To clean an oven, the user flips a small latch on each hinge arm and lifts the door off. Positions are in mm from the latch's rivet: first toward the oven, then toward the door.
- The latch turns on the 3 mm thick arm. The rivet is 3.8 mm, stepped to 2.8 mm on the far side, where a wave washer needs a 0.7 mm gap beside the arm.
- In use it holds down the door's foot, which lies behind the arm's blade from 10 to 14.
- Swung 25° forward, it frees the foot and meets a stop on the arm at 6/5.5.
- It must then block two link plates, 1.7 to 4.2 mm each side of the arm's middle. Their teeth turn about 2.1/-13, at 5 to 8.2 mm radius, and push with 220 N each at about -4.7/-11.2.
- The door pocket begins at 19.5.
- Worked by one finger; 130 °C.
- Yearly need: 500,000.

Both link plates have to be blocked, so the latch straddles the arm: two 2 mm cheeks joined by a bridge hemmed round the arm's rear edge. The cheeks stand 3.7 mm apart, for the arm and the washer's gap, and lie in the planes of the link plates.

It is stamped from S355 strip. The hem's inside radius is 1.85 mm, less than the thickness, so I take the cold-forming grade. It is case hardened after bending, for the hooks, and zinc plated.

Each cheek has a hook with a flat face that meets the tooth flat on flat. The face is angled so that the load turns the latch onto its stop rather than off it. The bridge is also the stop piece, so no extra lug is needed. Only the near cheek carries the claw for the door's foot and the finger tab, which is 10 mm wide and stands 5.5 mm out.

CAD program (CadQuery, mm):

```python
"""Latch, about its rivet, with z from the arm's middle. Drawn swung forward, with the hooks at the teeth; in use it stands 25 degrees further back."""

from math import acos, atan2, cos, degrees, dist, pi, radians, sin, tan
import cadquery as cq

ARM_T = 3
CRANK_R = 15.5
CRANK_ANGLE = 29
LATCH_AT, LATCH_D, LATCH_EYE_R, LOBE_R = (11.5, 20.5), 4, 4, 5
LATCH_T, LATCH_BEND_R, BRIDGE_Y = 2, 1.6, (1, 5.5)
TAB_AT, TAB_ANGLE, TAB_W, TAB_OUT = (-6, 0.5), 145, 10, 5.5
LATCH_HOLE_AT, LATCH_HOLE_D = (-6.5, 5), 2
CATCH_ANGLE, CATCH_R = 165, 0.8  # where hook and tooth meet, about the crank; their load draws the latch onto its stop
LATCH_TAIL_D, WASHER_GAP = 3, 0.7  # a wave washer beside the arm keeps the latch where it is put
LINK_EYE_R = 5
TOOTH_R = 8.2


def polar(r, angle, about=(0, 0)):
    return about[0] + r * cos(radians(angle)), about[1] + r * sin(radians(angle))


def offset_at(out, aside, angle, about=(0, 0)):
    """The point so far out along the angle, and so far to its left."""
    return polar(aside, angle + 90, polar(out, angle, about))


def belt(circles):
    """Corners (x, y, radius) of a line drawn anticlockwise round circles (x, y, r); a negative r is a hollow."""
    normals = [atan2(b[1] - a[1], b[0] - a[0]) - acos((a[2] - b[2]) / dist(a[:2], b[:2])) for a, b in zip(circles, circles[1:] + circles[:1])]
    corners = []
    for (x, y, r), start, end in zip(circles, normals[-1:] + normals, normals):
        sweep = (end - start) % (2 * pi) - 2 * pi * (r < 0)
        count = 2 if r and abs(sweep) > 2 else 1
        corners += [(*polar(r / cos(sweep / count / 2), degrees(start + sweep * (i + 0.5) / count), (x, y)), abs(r)) for i in range(count)]
    return corners


def outline(wp, corners):
    """The closed wire within corners (x, y, radius), drawn on the workplane."""
    points, bends = [cq.Vector(*c[:2]) for c in corners], []
    for before, at, after, (*_, r) in zip(points[-1:] + points, points, points[1:] + points[:1], corners):
        if r:
            back, on = (before - at).normalized(), (after - at).normalized()
            half = back.getAngle(on) / 2
            reach = r / tan(half)
            middle = at + (back + on).normalized() * (r / sin(half) - r)
            bends.append((at + back * reach, middle, at + on * reach))
        else:
            bends.append((at, None, at))
    here = bends[-1][2]
    wp = wp.moveTo(here.x, here.y)
    for start, middle, end in bends:
        if (start - here).Length > 1e-5:
            wp = wp.lineTo(start.x, start.y)
        if middle is not None:
            wp = wp.threePointArc(middle, end)
        here = end
    return wp.close()


def l_section(way, down, t, r):
    """Corners of a bend that starts at x = 0 under y = 0, runs toward +x (way 1) or -x (way -1), and turns down."""
    return [(0, 0, 0), (0, -t, 0), (way * r, -t, r), (way * r, -down, 0), (way * (r + t), -down, 0), (way * (r + t), 0, r + t)]


CRANK = polar(CRANK_R, CRANK_ANGLE)
TAB_END = polar(TAB_W, TAB_ANGLE, TAB_AT)
BRIDGE, HEM_R = [(LOBE_R, y, 0) for y in BRIDGE_Y], (ARM_T + WASHER_GAP) / 2
CRANK_IN_LATCH = (CRANK[0] - LATCH_AT[0], CRANK[1] - LATCH_AT[1])
HOOK = [(*offset_at(out, aside, CATCH_ANGLE, CRANK_IN_LATCH), r) for out, aside, r in
        ((TOOTH_R + 1.6, 0.6, 3), (LINK_EYE_R + 0.4 + CATCH_R, CATCH_R, CATCH_R), (TOOTH_R, -CATCH_R, -CATCH_R), (0, 0, -TOOTH_R - 0.6))]
NEAR_CHEEK = belt([*HOOK, (0, 0, LATCH_EYE_R), *BRIDGE, (3.6, 6.6, 1), (-0.5, 7.5, -3), (-7, 11.8, -1.2),
                   (-4.8, 15, 1.2), (-7, 9.5, 5.8), (*TAB_END, 0), (*TAB_AT, 0), (-4.8, 0.3, -1)])
FAR_CHEEK = belt([(0, 0, LATCH_EYE_R), *HOOK, (0, 0, LATCH_EYE_R), *BRIDGE])


def cheek(z, corners, d):
    """A cheek that stands on height z, with its pivot hole of diameter d; the small second hole meets only the near cheek."""
    return (
        outline(cq.Workplane("XY", origin=(0, 0, z)), corners)
        .extrude(LATCH_T)
        .moveTo(0, 0).circle(d / 2)
        .moveTo(*LATCH_HOLE_AT).circle(LATCH_HOLE_D / 2)
        .cutBlind(LATCH_T)
    )


near = cheek(ARM_T / 2, NEAR_CHEEK, LATCH_D)
far = cheek(-ARM_T / 2 - WASHER_GAP - LATCH_T, FAR_CHEEK, LATCH_TAIL_D)

# Bridge, hemmed round the arm's rear edge
bridge = (
    cq.Workplane(cq.Plane((LOBE_R, BRIDGE_Y[0], -WASHER_GAP / 2), (1, 0, 0), (0, 1, 0)))
    .moveTo(0, HEM_R)
    .lineTo(0, HEM_R + LATCH_T)
    .threePointArc((HEM_R + LATCH_T, 0), (0, -HEM_R - LATCH_T))
    .lineTo(0, -HEM_R)
    .threePointArc((HEM_R, 0), (0, HEM_R))
    .close()
    .extrude(BRIDGE_Y[1] - BRIDGE_Y[0])
)

# Finger tab
tab_plane = cq.Plane((*TAB_AT, ARM_T / 2), (*polar(1, TAB_ANGLE + 90), 0), (*polar(-1, TAB_ANGLE), 0))
tab = outline(cq.Workplane(tab_plane), l_section(1, LATCH_T + TAB_OUT, LATCH_T, LATCH_BEND_R)).extrude(-TAB_W)

result = near.union(bridge).union(far).union(tab)
```
